A bevel pinion shaft in a tow tractor's gearbox runs at about 400 rpm in two 32006 tapered roller bearings, mounted back to back on a 30 mm seat. The front faces of their inner rings, 36 mm across, stand nominally 41.5 mm apart; an M8 bolt at the shaft's end clamps the rings towards each other with about 18 kN, and this part between them sets the bearings' preload. It runs in gear oil, must keep clear of the roller cages, and must allow for the spread of bearing widths from one gearbox to the next; 150 are built a year.

Preload depends on a few hundredths of a millimetre in this part's length, and each bearing pair differs. So it is a plain turned sleeve, 42.5 mm long, that is faced to suit its own pair on the bench. Free-cutting 11SMnPb30 makes both the turning and that last cut easy.

That length is 1 mm over the nominal gap, to spare for that cut. Within normal tolerances a bearing may be 0.2 mm over its overall width and its inner ring 0.12 mm under, so a pair can need a sleeve 2 × 0.32 = 0.64 mm longer than 41.5 mm, and one that is too short lets the bolt overload the bearings. Even such a pair leaves 0.36 mm to face off. After the cut, that end's edges are broken by 0.5 mm again.

The outside diameter is 35 mm, just under the ring's 36 mm, so nothing reaches the cages. The bore is 30.2 mm and slides over the 30 mm seat.

That leaves a wall of 2.4 mm. With edges broken by 0.5 mm, each end bears on 143 mm², and 18 kN gives 126 MPa. The sleeve stays elastic under the bolt, so the preload set on the bench remains.

The model, in FreeCAD:

```python
"""Pinion spacer. Between the cones; it is faced to the length that gives their preload."""

import FreeCAD as App
import Part
from FreeCAD import Vector

PINION_BEARING = (30, 55, 17)
SHIM = 0.5
COLLAR_Z = (209, 214)
PINION_SPACER_D = 35
FACING_STOCK = 1  # faced off on the bench; the bearings' widths can call for 0.64 more than the nominal gap
GEAR_Z = 308
GEAR_FACE = 20
GEAR_HUB = (40, 8, 1.5)

GEAR_FOOT = GEAR_Z - GEAR_FACE / 2 - GEAR_HUB[1]
CONE_BACKS = (COLLAR_Z[1] + SHIM, GEAR_FOOT)  # the pinion's bearings stand back to back, their load centres 68 apart
CUP_BACKS = (CONE_BACKS[0] + PINION_BEARING[2], CONE_BACKS[1] - PINION_BEARING[2])
BREAK = 0.5


def bush(d, bore, length):
    """A turned sleeve with its four edges broken."""
    sleeve = Part.makeCylinder(d / 2, length).cut(Part.makeCylinder(bore / 2, length))
    rims = [e for e in sleeve.Edges if isinstance(e.Curve, Part.Circle)]
    return sleeve.makeChamfer(BREAK, rims)


PINION_SPACER = (PINION_SPACER_D, PINION_BEARING[0] + 0.2, CUP_BACKS[1] - CUP_BACKS[0] + FACING_STOCK)

result = bush(*PINION_SPACER)
Part.show(result)
```
